This part closes the rear flank of a round floor robot and carries its lidar, lid and turret. From the robot's centre on the floor (nose toward −y), six chassis posts at (±76, −129), (±147, 52) and (±116, 106) end at z 54 and take screws from below. The bumper in front has the same skin, 175 mm in radius at z 15 and 174 at z 78. It ends at y 10, moves back 4 mm and up to 2.5 to each side, and its inner wall is at radius 171.9 at z 72. A 62 mm lidar head turns at (0, 112), on screws at ±36, ±22 from there at z 64. The turret's ring is screwed on round the lidar at radius 42.5, and its cap slides back 1.5 mm to work a switch at y 158. A rear cover is screwed on at (±80, 128). A 180 × 102 mm container lifts out between y −36 and 66. In front of it, its latch hooks under the deck at x 20 to 44, and two hinge lugs stand at x −72 and −8. The lid hinges at y 108.8, z 74.8, and a 5 mm magnet in the deck at (0, −154) holds it shut. A 44 × 18 mm button sits at y −113. Two 24 mm charging pads stand 10° either side of the tail, up to z 40.3. Loudspeaker and exhaust need openings left and right, and an infrared receiver one at x 43.5, z 49. We need 100,000 a year.

Skin and deck are one ABS moulding, so no seam shows on the flank and the deck stiffens it.

- **Deck:** 2 mm thick, from z 71 to 73. In front its radius is 166.6, which leaves 5.3 mm to the bumper's inner wall, 1.3 after its 4 mm of travel, and 0.6 if it also moves 2.5 sideways. The front screw hole of the turret's ring is at (14.5, 72.1), 3.3 mm behind the container's opening and 2.2 behind its lead-in. Straight in front of the lidar, at y 69.5, it would be only 0.7 mm from the opening, and the lead-in would break into it. The ring's designer is asked to move the ring's own hole from (0, 69.5) to (14.5, 72.1) as well.
- **Flank:** 2.2 mm thick, starting at y 16. The 6 mm gap to the bumper stays open by 2 when it is pushed in. Thin aprons behind the gap hide the inside. A solid rim would be 5.7 mm thick, show sink marks and cool slowly. So it is hollow from below, from radius 170.3 out to the flank's inner wall and up to z 75.5, which leaves walls of 1.7 to 2.5 mm.
- **Posts:** six 7 mm bosses hang from the deck to z 54, so all screws come from below and none shows from above. Four of their screw bores end at z 71. At (±116, 106) the troughs under the lid's hinge would leave only 0.2 mm over such bores, which would break through. These two end at z 69.5, which leaves 1.7 mm.
- **Openings:** the mould pulls upward. Slides from left and right form 52 holes of 2.2 mm on each side, and a rear slide forms the receiver's slot. The pad notches are open at the bottom edge and need no slide.
- **Hinge:** a sprung tongue at each side holds the lid's pin, and gives way if the lid is forced.

CAD program (FreeCAD, mm):

```python
"""Top shell."""

import math
import FreeCAD as App
import Part
from FreeCAD import Vector

DRAFT = 0.6
WALL = 2
SHUT_OFF = 4  # draft of edges along which a mould's halves shut on each other
PILOT = 2.3
BOSS = 6
PILOT_S, CLEAR_S, BOSS_S = 1.7, 2.4, 5  # for ST2.2
ROBOT_R = 175
RIM_R = 174
GROOVE_R = 168.5
SKIRT_Z = 15
TOP_Z = 78
SKIN, LIP_Z, RIM_ROUND = 2.2, 75.5, 4
SHELL_START = 16
BUTTON_Y = -113
BUTTON_L = 44
BUTTON_W = 18
TURRET_Y = 112
RING_R = 45
POST_R, POST_ANGLES = 35.4, (-90, 30, 150)
VENT_Y, VENT_Z, VENT_COLUMNS, VENT_ROWS, VENT_PITCH, VENT_D = 42, 33, 8, 7, (5.6, 4.6), 2.2
DECK_Z, DECK_TOP, DECK_R = 71, 73, 166.6
LID_Z = 76
KNUCKLE_R = 3.2
LID_PIN_X = RING_R - 2.5
LID_MAGNET, LID_MAGNET_L, LID_MAGNET_GAP = (0, -154), LID_Z - DECK_TOP, 0.6
HINGE_Y = TURRET_Y - KNUCKLE_R
SHELL_SCREWS = [(s * x, y) for x, y in ((76, -129), (147, 52), (116, 106)) for s in (1, -1)]
SHELL_JOINT_Z = 54
COVER_SCREWS = [(80, 128), (-80, 128)]
LIDAR_SCREWS = [(x, y) for x in (36, -36) for y in (22, -22)]
LIDAR_Z = 64
SPIGOT_D = 4.4
CAP_TRAVEL = 1.5
RING_SCREW_R, RING_SCREW_ANGLES, TURRET_SWITCH = 42.5, (-70, 55, 125), (0, TURRET_Y + 46, 0)  # at -90 a screw would meet the container's opening
FLOOR = 19.5
EYES = [(-160, -28, 90), (43.5, 157, 0)]  # wall sensor; docking receiver
EYE_Z = 44
EAR = 11
PAD_W = 24
PAD_ANGLE = 10
PAD_Z = 40
BIN = (-90, 90, -36, 66, 6)
BIN_LATCH_X = (20, 44)
LATCH_Y = -43
DOOR_HINGE = (-39.5, 72.5)
DOOR_LUGS = [(-72, -1), (-8, 1)]
MAGNET_D = 5


def polar(r, angle, about=(0, 0)):
    return about[0] + r * math.cos(math.radians(angle)), about[1] + r * math.sin(math.radians(angle))


def shifted(points, by):
    return [(x + by[0], y + by[1]) for x, y in points]


def oblong(x0, x1, y0, y1, z, r=0, grow=0):
    x0, x1 = min(x0, x1) - grow, max(x0, x1) + grow
    y0, y1 = min(y0, y1) - grow, max(y0, y1) + grow
    if not r:
        return Part.makePolygon([Vector(x0, y0, z), Vector(x1, y0, z), Vector(x1, y1, z), Vector(x0, y1, z), Vector(x0, y0, z)])
    r += grow
    corners = [(x1 - r, y0 + r, -90), (x1 - r, y1 - r, 0), (x0 + r, y1 - r, 90), (x0 + r, y0 + r, 180)]
    arcs = [[Vector(*polar(r, start + turn, (x, y)), z) for turn in (0, 45, 90)] for x, y, start in corners]
    edges = []
    for a, b in zip(arcs, arcs[1:] + arcs[:1]):
        edges += [Part.Arc(*a).toShape(), Part.LineSegment(a[2], b[0]).toShape()]
    return Part.Wire(edges)


def slot(a, b, width, z):
    a, b = Vector(a[0], a[1], z), Vector(b[0], b[1], z)
    along = (b - a).normalize() * (width / 2)
    side = Vector(-along.y, along.x, 0)
    return Part.Wire([
        Part.LineSegment(a - side, b - side).toShape(),
        Part.Arc(b - side, b + along, b + side).toShape(),
        Part.LineSegment(b + side, a + side).toShape(),
        Part.Arc(a + side, a - along, a - side).toShape(),
    ])


def narrowing(start, end, draft):
    return abs(end - start) * math.tan(math.radians(draft))


def block(x0, x1, y0, y1, start, end, draft=0, r=0, grow=0):
    """An oblong taken from one level to another, narrowing by the draft as it goes."""
    base = oblong(x0, x1, y0, y1, start, r, grow)
    if not draft:
        return Part.Face(base).extrude(Vector(0, 0, end - start))
    return Part.makeLoft([base, oblong(x0, x1, y0, y1, end, r, grow - narrowing(start, end, draft))], True, True)


def pair(x0, x1, *rest, **more):
    """A block and its mirror image."""
    return [block(s * x0, s * x1, *rest, **more) for s in (1, -1)]


def discs(d, points, start, end, draft=0):
    """Round bosses or holes, d across at their start."""
    height, way = abs(end - start), Vector(0, 0, end - start)
    if not draft:
        return [Part.makeCylinder(d / 2, height, Vector(p[0], p[1], start), way) for p in points]
    return [Part.makeCone(d / 2, d / 2 - narrowing(start, end, draft), height, Vector(p[0], p[1], start), way) for p in points]


def bores(d, points, mouth, floor):
    """Deep cored holes, d across at their mouth."""
    return discs(d, points, mouth, floor, 0.52)


def turned(*profile):
    """A profile of (r, z), revolved about an upright axis."""
    points = [Vector(0, -r, z) for r, z in profile]
    return Part.Face(Part.makePolygon(points + points[:1])).revolve(Vector(0, 0, 0), Vector(0, 0, 1), 360)


def ear_of(x, y, way):
    """Where the screw of a sensor stands."""
    return polar(EAR, way, (x, y))


TURRET_POSTS = [polar(POST_R, a) for a in POST_ANGLES]
RING_SCREWS = [polar(RING_SCREW_R, a) for a in RING_SCREW_ANGLES]


def skin_r(z):
    return ROBOT_R - (ROBOT_R - RIM_R) * (z - SKIRT_Z) / (TOP_Z - SKIRT_Z)


def button_shape(z, grow=0, y=BUTTON_Y):
    reach = (BUTTON_L - BUTTON_W) / 2
    return slot((0, y - reach), (0, y + reach), BUTTON_W + 2 * grow, z)


def side_cores():
    """What the mould's slides take out."""
    field = [(VENT_Y + i * VENT_PITCH[0], VENT_Z + (j + (i + 1) % 2 / 2) * VENT_PITCH[1]) for i in range(VENT_COLUMNS) for j in range(VENT_ROWS - (i + 1) % 2)]
    cores = []
    for s in (1, -1):  # loudspeaker on the left; exhaust on the right
        for y, z in field:
            x = math.sqrt(170 ** 2 - y ** 2)
            cores.append(Part.makeCylinder(VENT_D / 2, 174 - x, Vector(s * x, y, z), Vector(s, 0, 0)))
    # docking receiver
    x, z = EYES[1][0], EYE_Z + 5
    wires = [slot((x - 5, -z), (x + 5, -z), 8 + 2 * narrowing(162, level, 1), level) for level in (162, 260)]
    receiver = Part.makeLoft(wires, True, True)
    receiver.rotate(Vector(0, 0, 0), Vector(1, 0, 0), -90)
    return cores + [receiver]


def post_ways(z, y=0):
    """Slots in which the turret cap slides back; the front one opens into the lidar's hole."""
    return [slot((a, y + b + 0.1), (a, y + b + (CAP_TRAVEL - 0.1 if b > 0 else 6)), SPIGOT_D + 0.3, z) for a, b in TURRET_POSTS]


lidar_screws, ring_screws = shifted(LIDAR_SCREWS, (0, TURRET_Y)), shifted(RING_SCREWS, (0, TURRET_Y))

# the wall and rounded rim, joined to the deck; the rim stays hollow from below
shell = turned(
    (ROBOT_R - SKIN, SKIRT_Z), (ROBOT_R, SKIRT_Z), (RIM_R, TOP_Z), (GROOVE_R + 0.3, TOP_Z),
    (GROOVE_R - 0.3, DECK_TOP), (160, DECK_TOP), (160, DECK_Z), (GROOVE_R + 1.8, DECK_Z),
    (GROOVE_R + 1.9, LIP_Z), (skin_r(LIP_Z) - SKIN, LIP_Z),
)
rim = [e for e in shell.Edges if isinstance(e.Curve, Part.Circle) and abs(e.Curve.Radius - RIM_R) < 0.01]
shell = shell.makeFillet(RIM_ROUND, rim)
shell = shell.cut(block(-200, 200, -200, SHELL_START, SKIRT_Z, 90, -DRAFT))
shell = shell.fuse(Part.makeCylinder(DECK_R, DECK_TOP - DECK_Z, Vector(0, 0, DECK_Z)))

# aprons close the gaps at the bumper's ends
apron = turned((167.1, FLOOR), (168.5, FLOOR), (169.1, DECK_Z), (169, DECK_Z + 1), (164, DECK_Z + 1), (164, DECK_Z), (166.5, DECK_Z))
shell = shell.fuse([apron.common(end) for end in pair(150, 190, -4, SHELL_START + 6, DECK_Z + 1, FLOOR, DRAFT)])
shell = shell.removeSplitter()

# troughs under the lid's hinge
shell = shell.fuse(pair(RING_R, 124.5, HINGE_Y - 10.5, HINGE_Y + 5.5, DECK_Z, DECK_Z - 1.5))
shell = shell.cut(pair(RING_R, 123, HINGE_Y - 9, HINGE_Y + 4, DECK_TOP, DECK_Z + 0.2))

# a sprung tongue holds each hinge pin with about 10 N, and lets it out forward if the lid is forced past its stop
for s in (1, -1):
    gap = block(s * 34, s * (RING_R + 1.2), HINGE_Y - 15, HINGE_Y + 3, DECK_Z - 1.5, DECK_TOP, -1)
    tongue = block(s * 35.2, s * (RING_R - 0.1), HINGE_Y - 16, HINGE_Y + 1.6, DECK_Z - 1.5, DECK_TOP, 1)
    shell = shell.cut(gap.cut(tongue))
    bump = [(HINGE_Y - 3, DECK_TOP), (HINGE_Y - 2.1, DECK_TOP + 1), (HINGE_Y - 1.5, DECK_TOP + 1), (HINGE_Y - 0.6, DECK_TOP)]
    bump = Part.makePolygon([Vector(s * LID_PIN_X, y, z) for y, z in bump + bump[:1]])
    shell = shell.fuse(Part.Face(bump).extrude(Vector(s * (RING_R - 0.3 - LID_PIN_X), 0, 0)))

shell = shell.fuse(discs(BOSS + 1, SHELL_SCREWS, DECK_Z, SHELL_JOINT_Z, DRAFT))
shell = shell.cut(bores(PILOT, SHELL_SCREWS[:4], SHELL_JOINT_Z, DECK_Z))
shell = shell.cut(bores(PILOT, SHELL_SCREWS[4:], SHELL_JOINT_Z, DECK_Z - 1.5))  # these two end under the troughs
shell = shell.fuse(discs(BOSS, lidar_screws, DECK_Z, LIDAR_Z, DRAFT))
shell = shell.cut(discs(PILOT, lidar_screws, LIDAR_Z, DECK_TOP))
shell = shell.fuse(discs(BOSS_S + 3.5, COVER_SCREWS, DECK_Z, DECK_Z - WALL))
shell = shell.cut(discs(BOSS_S + 0.3, COVER_SCREWS, DECK_Z, DECK_TOP))
shell = shell.fuse(discs(BOSS_S, ring_screws, DECK_Z, DECK_Z - 1))
shell = shell.cut(discs(CLEAR_S, COVER_SCREWS + ring_screws, DECK_Z - WALL, DECK_TOP))
shell = shell.fuse(discs(4.2, [ear_of(*TURRET_SWITCH)], DECK_TOP, LIP_Z))
shell = shell.cut(discs(PILOT_S, [TURRET_SWITCH, ear_of(*TURRET_SWITCH)], DECK_Z, LIP_Z))
shell = shell.fuse(discs(MAGNET_D + 3.5, [LID_MAGNET], DECK_Z, DECK_Z - 2.8))
shell = shell.cut(discs(MAGNET_D + 0.2, [LID_MAGNET], DECK_TOP - LID_MAGNET_L - LID_MAGNET_GAP, DECK_TOP))
shell = shell.removeSplitter()

shell = shell.cut(block(*BIN[:3], BIN[3] + 1.2, DECK_Z + 0.7, DECK_TOP, -40, r=BIN[4], grow=0.4))  # leads the container in
(x0, x1), hinge_y = BIN_LATCH_X, DOOR_HINGE[0]
notches = [oblong(x0 - 1, x1 + 1, LATCH_Y - 0.3, 0, DECK_Z), oblong(x0 + 4, x1 - 4, LATCH_Y - 15, 0, DECK_Z, 7)]  # for latch and finger
notches += [oblong(x - s * 5, x + s * 7.2, hinge_y - 3.3, 0, DECK_Z, grow=1) for x, s in DOOR_LUGS]
openings = [oblong(*BIN[:3], BIN[3] + 1.2, DECK_Z, BIN[4], 0.4), button_shape(DECK_Z, 0.2)] + notches + post_ways(DECK_Z, TURRET_Y)
openings = [Part.Face(w).extrude(Vector(0, 0, DECK_TOP - DECK_Z)) for w in openings]
shell = shell.cut(openings + discs(64, [(0, TURRET_Y)], DECK_Z, DECK_TOP))

# charging pads
for s in (1, -1):
    pad = block(-PAD_W / 2, PAD_W / 2, 160, 190, PAD_Z + 1, SKIRT_Z, -SHUT_OFF, grow=0.15)
    pad.rotate(Vector(0, 0, 0), Vector(0, 0, 1), -s * PAD_ANGLE)
    shell = shell.cut(pad)

shell = shell.cut(side_cores())

result = shell.removeSplitter()
Part.show(result)
```
